This piece closes the gear case on a robot vacuum's right wheel arm and carries the outer ends of its shafts. Measure from the wheel axis at the case's open face: u forward, v up, w outward.

The case's rim wraps circles of radius 22.2 at (0, 0), 18 at (23.2, 0), 14.8 at (40.5, 4.8) and 14.2 at (46, 18); its wall is 2 mm. It takes 2.2 mm screws at (−10, 21.6), (−19, −14.4), (30, −18.6) and (55, 31). Steel pins of 2 mm stand out by 2.8 mm at (40.5, 4.8) and by 1.8 mm at (23.2, 0). The nylon output shaft, 7.8 mm, runs from a shoulder at w −3 to w 2, greased, at 82 rpm with up to 34 N. Other gears end at w −0.2. A spring along v 35.6, w 1 ends at u 41 and must be hooked here; it pulls rearward with 10 N. A wall stands at w 5.6. We need 200,000 a year.

Pins, shaft and spring all pull on this plate, so it has to stay stiff at 2 mm. Glass-filled nylon does that, and one injection moulding holds all the bores in line.

The shaft runs directly in an 8 mm bore. A collar on the inside makes it 4.8 mm long and stops 0.2 mm short of the shaft's shoulder. With its lead-in taken off, 34 N gives about 1 MPa, which is little for a greased slow journal.

The pins end in blind bores of 2.03 mm. Bosses of 5 mm stand 2.2 mm proud to make room for them, so a pin cannot creep out; the whole cover reaches w 4.2. The bores for the shaft and the pins have lead-ins, because they meet them blind.

Two curved lips, 2 mm deep, fit inside the case's round ends with 0.1 mm of play and guide the cover on. A lug above the rim has a 2.4 mm hole for the spring's hook.

CAD program (build123d, mm):

```python
"""Right gear cover. x is u, y is v and z is w + 13.8: the case's open face lies at z 13.8."""

import functools
import math
from build123d import *

DRAFT = 0.6  # degrees, the default below, which this part never uses: its lips taper by 8, its other walls and its bores have no draft
SMALL_CLEAR = 2.5
SMALL_BOSS = 5
PRESS = 0.03
STAGES = [(0.5, 12, 45), (0.6, 12, 48), (0.8, 12, 46)]  # module, pinion, wheel
SPANS = [m * (a + b) / 2 for m, a, b in STAGES]
WHEEL_MOTOR, SECOND = (46, 18), (SPANS[2], 0)
PIN_W = (0.6, -0.4)
PIN = (2, 16)
CASE_R = 22.2
MOTOR_END = 14.2
CASE_DEEP = 13.8
CASE_T = 2
CASE_EARS = [(-10, 21.6), (-19, -14.4), (30, -18.6), (55, 31)]
SPRING_V = 35.6
SPRING_FRONT = 41
WHEEL_BEARING = (8, 16, 5)  # bore, outside and width of the ball bearing at the shaft's other end; here only the 8 mm counts, for the plain bore


def polar(radius, angle, centre=(0, 0)):
    return centre[0] + radius * math.cos(math.radians(angle)), centre[1] + radius * math.sin(math.radians(angle))


def rect(x0, x1, y0, y1, radius=0):
    with BuildSketch() as outline:
        with Locations(((x0 + x1) / 2, (y0 + y1) / 2)):
            Rectangle(abs(x1 - x0), abs(y1 - y0))
        if radius:
            fillet(outline.vertices(), radius)
    return outline.sketch


def discs(diameter, *spots):
    with BuildSketch() as outline:
        with Locations(*spots or [(0, 0)]):
            Circle(diameter / 2)
    return outline.sketch


def poly(*points, radius=0):
    area = sum(a[0] * b[1] - a[1] * b[0] for a, b in zip(points, points[1:] + points[:1]))
    with BuildSketch() as outline:
        Polygon(*(points if area > 0 else points[::-1]), align=None)
        if radius:
            fillet(outline.vertices(), radius)
    return outline.sketch


def wrapped(*circles):
    """The line of a belt round circles (centre, radius), taken anticlockwise."""
    pairs = list(zip(circles, circles[1:] + circles[:1]))
    ways = [math.degrees(math.atan2(b[1] - a[1], b[0] - a[0]) - math.acos((r - s) / math.dist(a, b))) for (a, r), (b, s) in pairs]
    with BuildLine() as line:
        for k, ((a, r), (b, s)) in enumerate(pairs):
            CenterArc(a, r, ways[k - 1], (ways[k] - ways[k - 1]) % 360)
            Line(polar(r, ways[k], a), polar(s, ways[k], b))
    return line.wire()


def hull(*circles):
    with BuildSketch() as outline:
        make_face(wrapped(*circles).edges())
    return outline.sketch


def prism(outline, start, end, lean=DRAFT, plane=Plane.XY):
    """The outline at start, drawn to end; its sides lean in on the way (out, if lean is negative)."""
    base, solids = plane.offset(start), []
    for face in outline.faces():
        with BuildPart() as body:
            extrude(base * face, amount=end - start, dir=plane.z_dir)
            if lean:
                sides = [f for f in body.faces() if abs(f.normal_at().dot(plane.z_dir)) < 0.01]
                draft(sides, base if end > start else base.reverse(), lean)
        solids += body.solids()
    return Part(solids)


def pad(outline, start, end, lean=DRAFT, plane=Plane.XY):
    add(prism(outline, start, end, lean, plane))


def cut(outline, start, end, lean=DRAFT, plane=Plane.XY):
    add(prism(outline, start, end, lean, plane), mode=Mode.SUBTRACT)


def turned(*points, centre=(0, 0)):
    """A ring or disc about an upright axis, from its section (radius, height)."""
    with BuildPart() as ring:
        revolve(Plane(origin=(*centre, 0), x_dir=(1, 0, 0), z_dir=(0, -1, 0)) * poly(*points), Axis((*centre, 0), (0, 0, 1)))
    return ring.part


def lead_ins(diameter, spots, mouth, way, size=0.3):
    """Chamfers at the mouths of bores that run up (1) or down (-1) from the height given."""
    deep = mouth + (size + 0.1) * way
    with Locations(*spots):
        add(turned((0, mouth), (diameter / 2 + size, mouth), (diameter / 2 - 0.1, deep), (0, deep)), mode=Mode.SUBTRACT)


def spigot(centre, radius, angle, face):
    """A tapered lip under a cover, which leads it into the round end of its case."""
    sector = poly(centre, *[polar(2 * radius, angle + turn, centre) for turn in (-50, 50)])
    pad((discs(2 * radius - 0.2, centre) - discs(2 * radius - 3.4, centre)) & sector, face, face - 2, 8)


def third_corner(a, b, from_a, from_b):
    base = math.dist(a, b)
    return polar(from_a, math.degrees(math.atan2(b[1] - a[1], b[0] - a[0]) - math.acos((base**2 + from_a**2 - from_b**2) / (2 * base * from_a))), a)


FIRST = third_corner(SECOND, WHEEL_MOTOR, SPANS[1], SPANS[0])


def case_outline(inset=0):
    return hull(((0, 0), CASE_R - inset), (SECOND, 18 - inset), (FIRST, 14.8 - inset), (WHEEL_MOTOR, MOTOR_END - inset))


@functools.cache
def make_right_gear_cover():
    top = CASE_DEEP + CASE_T
    with BuildPart() as cover:
        lug = rect(SPRING_FRONT, SPRING_FRONT + 10, 25, SPRING_V + 3.4, 2.5)
        pad(case_outline(0.15) + discs(SMALL_BOSS, *CASE_EARS) + lug, CASE_DEEP, top, 0)
        pad(discs(5, FIRST, SECOND), top, top + 2.2, 0)
        pad(discs(WHEEL_BEARING[0] + 3.6), CASE_DEEP, CASE_DEEP - 2.8, 0)
        for spot, w in zip((FIRST, SECOND), PIN_W):
            cut(discs(PIN[0] + PRESS, spot), CASE_DEEP, w + PIN[1] + 0.2, 0)
        cut(discs(WHEEL_BEARING[0]), CASE_DEEP - 3, top, 0)
        lead_ins(WHEEL_BEARING[0], [(0, 0)], CASE_DEEP - 2.8, 1, 0.5)
        lead_ins(PIN[0] + PRESS, [FIRST, SECOND], CASE_DEEP, 1, 0.4)
        spigot((0, 0), CASE_R - 2, 180, CASE_DEEP)
        spigot(WHEEL_MOTOR, MOTOR_END - 2, 60, CASE_DEEP)
        cut(discs(SMALL_CLEAR, *CASE_EARS) + discs(2.4, (SPRING_FRONT + 3.2, SPRING_V)), CASE_DEEP, top, 0)
    return cover.part


result = make_right_gear_cover()
```
